Design the shear web of a drone's wing spar. It stands between two carbon caps, each 10 x 2 mm. x runs outboard from the root, z up from the wing's underside.

The lower cap's top is at z 2.8. The upper cap's underside falls evenly from z 36.6 at the root to 23.8 at x 1,219. The root and tip ribs close the ends at x 3 and 1,219.

Five ribs, 3 mm thick, cross it, centred on x 131.5, 340.5, 391.5, 720.5 and 966.5. They are slotted from above down to z 19, 18, 18, 16 and 15. The cradles of the wing's joiner are glued to the web's front face from x 4 to 64 and from 278 to 338, and the boom's hardpoint to its rear face from x 342 to 390.

Outboard of x 393, liquid foam must pass through the web while the wing stands on its tip. In a 3 g pull-up the shear reaches about 400 N between x 64 and 278, and less further out. Sealed inside the wing. Each aircraft has two; the year's need is 240.

Shear in a thin upright strip, with gluing on all edges, suits plywood. I cut it from 3 mm sheet by laser, which makes taper, slots and holes in one pass. It gets no varnish, because glue must grip the wood of its edges and faces, and the wing keeps it dry. The char is sanded off the edges before bonding.

The web runs from x 3.2 to 1,218.8. It is 33.6 mm high at the root and 20.8 mm at the tip, with 0.1 mm for glue under and over it.

Slots 3.3 mm wide, open at the bottom, meet those of the ribs at half height. The parts then hold each other upright during bonding. The weakest place is the slot at x 131.5, where about 16 mm of height remains: 400 / (16 x 3) = 8.3 MPa on average. So the ribs must be glued into their slots and not just pushed in.

Each of the three outer bays has five 12 mm holes for the foam. The first is centred 17 mm from the bay's inner end, which is uppermost during pouring, so air escapes there. Even near the tip 4 mm of wood remains beside a hole.

CAD program (CadQuery, mm):

```python
"""Main web."""

import math
import cadquery as cq

SKIN = 0.7
PLY = 3
BOND = 0.1
FACE = 0.5
ROOT_CHORD, WING_SWEEP, WING_TAPER = 325, 0.015, 0.089
NOSE_SLOPE = 1.2  # the nose leaves the parting at 50 degrees
UNDERSIDE, THICKNESS = 0.036, 0.1185  # the section is flat behind a quarter of its chord
AILERON = ((722, 62), (1219, 44))  # x and chord at both ends
RIB_XS = (0, 130, 339, 390, AILERON[0][0] - PLY, 965, AILERON[1][0])  # the third and fourth flank the boom
SPAR_SHARE = 0.3
CAP_T = 2
SLOT = PLY + 0.3


def even(a, b, count):
    """From a to b in steps."""
    return [a + (b - a) * k / count for k in range(count + 1)]


def plan(x):
    """At x along the wing, inboard of its tip: leading edge, chord, and the straight trailing edge."""
    front, back = WING_SWEEP * x, ROOT_CHORD + (WING_SWEEP - WING_TAPER) * x
    return front, back - front, back


def parting(x, y):
    """The height at which the upper and lower skins meet."""
    return FACE + UNDERSIDE * (plan(x)[2] - y)


def hollow(x, y):
    """The inside of the upper skin, behind the nose: a flat-bottomed section of nearly 12%."""
    front, chord, _ = plan(x)
    u = (y - front) / chord
    height = NOSE_SLOPE * u / math.hypot(1, WING_SWEEP)
    below = UNDERSIDE * (1 - u)
    true = 10 * THICKNESS * (0.2969 * u ** 0.5 - 0.126 * u - 0.3516 * u * u + 0.2843 * u ** 3 - 0.1036 * u ** 4) - below
    return parting(x, y) + chord * true / (1 + (true / height) ** 4) ** 0.25


def top_at(x, y, inset=0.0):
    """The height of the outside, or of what lies a depth under it."""
    slopes = [(hollow(x + a, y + b) - hollow(x - a, y - b)) * 5 for a, b in ((0.1, 0), (0, 0.1))]
    return hollow(x, y) + (FACE - inset) * math.hypot(1, *slopes)


def spar_y(x):
    return plan(x)[0] + SPAR_SHARE * plan(x)[1]


def cap_under(x):
    return top_at(x, spar_y(x), SKIN + BOND) - CAP_T


SPAR_XS = (PLY + 0.2, RIB_XS[-1] - 0.2)


def web_holes():
    """Along the wing, and their size: the holes that let the foam through the main web. Each outer bay has one at its inner end, which is
    uppermost while the foam rises."""
    return [x for a, b in zip(RIB_XS[3:], RIB_XS[4:]) for x in even(a + 20, b, 5)[:-1]], 12


def web_ends(x):
    """Foot and top of the main spar's web."""
    return SKIN + CAP_T + 2 * BOND, cap_under(x) - BOND


def web_half(x):
    return round(sum(web_ends(x)) / 2)


def along(x):
    """The distance along the web from its inner end."""
    x0, x1 = SPAR_XS
    return (x - x0) * math.hypot(1, (spar_y(x1) - spar_y(x0)) / (x1 - x0))


def make_web():
    """Slotted from below for the ribs. Here y runs outboard along the web from its inner end, which is x 3.2 in the brief; z is the brief's"""
    outline = [(along(x), web_ends(x)[0]) for x in SPAR_XS] + [(along(x), web_ends(x)[1]) for x in SPAR_XS[::-1]]
    web = cq.Workplane("YZ").polyline(outline).close().extrude(PLY / 2, both=True)

    for x in (x + PLY / 2 for x in RIB_XS[1:-1]):
        height = web_half(x) + BOND
        web = web.cut(cq.Workplane("YZ").center(along(x), height / 2).rect(SLOT, height).extrude(PLY, both=True))

    xs, d = web_holes()
    holes = cq.Workplane("YZ").pushPoints([(along(x), web_half(x)) for x in xs]).circle(d / 2).extrude(PLY, both=True)
    return web.cut(holes)


result = make_web()
```
